This piece holds a NEMA 17 motor (42.3 mm square, 22 mm pilot, M3 threads 4.5 mm deep on a 31 mm square, 20 mm shaft, 220 g, 0.26 N m) in line with a stage's lead screw. Distances run from the bearing plate's face along the screw's axis. A bearing flange 17 mm wide stands 1.2 mm proud of the plate. A coupling 19 mm wide lies from 11 to 36 mm, its clamp screws at 14.5 and 32.5 mm facing down; the motor's shaft must fill it from 29 mm on. M3 screws come through the plate 15.5 mm to each side and 5 mm above and below the axis, and 3 mm dowels stand 4 mm high at 18 mm to each side. From 9.4 mm below the axis, other plates end flush with that face and mustn't be touched. It works in vacuum, so every screw is drilled through and the dowels have an air flat, which vent the blind holes; 60 a year.

Motor and screw must share one axis, so the pilot's bore and the dowel holes are set out from one line. The mount is a 42.3 mm square block milled from aluminium. At 44.45 mm long it puts the shaft's tip at 24.45 mm, well past the start of its hub at 29 mm.

A 22.04 mm bore takes the motor's pilot and runs on round the coupling, with 1.5 mm to spare. The last 4 mm narrow to 17.5 mm, which clears the bearing's flange. The dowels alone place the mount, in 3.03 mm holes.

The motor's screws enter from the plate's end through deep counterbores that leave 21 mm of grip, so an M3 x 25 reaches 4 mm into the motor. The mount therefore goes onto the motor first.

A window underneath, 18 x 26 mm, opens both clamp screws to a key. Below the 9.4 mm line the end face is set back 0.5 mm, so it bears on the bearing plate only.

The part in OpenSCAD (millimetres):

```openscad
// Motor mount.

$fn = 96;
eps = 0.01;

// M3
SCREW = 3;
PITCH = 0.5;
CLEAR = 3.4;
CBORE = 6;

RELIEF = 0.5;  // beside a face that must not be touched
LEAD_IN = 0.4;
DOWEL_D = 3;
DOWEL_SLIP = 3.03;
DOWEL_DEEP = 4.5;
THREAD = 7;  // depth of the blind threads
CORNER_R = 3.3;  // inside corners that a 6.35 cutter leaves
SEAT_DEEP = 0.6;

flange = 17;
side = 42.3;
holes = 31;
pilot = 22;
corner = 4.5;
length = 44.45;

PILOT_PLAY = 0.04;
MOUNT_NECK = 4;
WINDOW_TO = 4;
Y_AXIS_Z = 10;
YP_AXIS = Y_AXIS_Z - SEAT_DEEP;
MOUNT_SCREWS = [for (y = [-15.5, 15.5], z = [-5, 5]) [y, z]];
MOUNT_DOWELS = [[-18, 0], [18, 0]];
MOUNT_STEP = YP_AXIS;  // below its step the mount stands clear of the base and the support plate
MOTOR_GRIP = 21;
WINDOW = [18, 26, 23.5];  // window: width, length, middle; under the coupling

// A flat-bottomed hole, down from z = 0.
module cut(d, deep) {
    translate([0, 0, -deep]) cylinder(d = d, h = deep + eps);
}

module drilled(d, deep) {
    rotate_extrude()
        polygon([[0, -deep - 0.3 * d], [d / 2, -deep], [d / 2, eps], [0, eps]]);
}

// A blind thread; its drill goes two pitches further.
module tapped(size, deep) {
    cut(size, deep);
    drilled(size - PITCH, deep + 2 * PITCH);
}

module sunk(sink, through) {
    cut(CBORE, sink);
    cut(CLEAR, through);
}

// A reamed or bored hole with its lead-in.
module seat(d, deep) {
    cut(d, deep);
    translate([0, 0, -LEAD_IN - eps])
        cylinder(r1 = d / 2 - eps, r2 = d / 2 + LEAD_IN + eps, h = LEAD_IN + 2 * eps);
}

module dowel_hole(d) {
    seat(d, DOWEL_DEEP);
    drilled(DOWEL_D - 0.2, DOWEL_DEEP + 1);
}

// Places on the bottom face, with z along its outward normal.
module under(points) {
    for (p = points)
        translate([p[0], p[1], 0]) rotate([180, 0, 0]) children();
}

function both(size) = [-size / 2, size / 2];
function square_points(pitch) = [for (x = both(pitch), y = both(pitch)) [x, y]];

module mount_outline(side, corner) {
    h = side / 2;
    half = [[corner - h, -h], [h - corner, -h], [h, corner - h], [h, h - corner]];
    polygon(concat(half, [for (p = half) -p]));
}

// Along z from the bearing plate to the motor; -y is down.
module small_mount() {
    difference() {
        linear_extrude(length) mount_outline(side, corner);

        translate([0, 0, length])
            seat(pilot + PILOT_PLAY, length - MOUNT_NECK);  // NEMA 17 pilot
        under([[0, 0]]) cut(flange + RELIEF, MOUNT_NECK + eps);
        under(square_points(holes)) sunk(length - MOTOR_GRIP, length + eps);

        translate([0, -WINDOW_TO, WINDOW[2]])
            rotate([90, 0, 0])
                linear_extrude(side / 2 - WINDOW_TO + eps)
                    offset(r = CORNER_R)
                        square([WINDOW[0] - 2 * CORNER_R, WINDOW[1] - 2 * CORNER_R], center = true);
    }
}

difference() {
    small_mount();

    translate([-side / 2 - eps, -side / 2 - eps, -eps])
        cube([side + 2 * eps, side / 2 - MOUNT_STEP + eps, RELIEF + eps]);
    under(MOUNT_SCREWS) tapped(SCREW, THREAD);
    under(MOUNT_DOWELS) dowel_hole(DOWEL_SLIP);
}
```
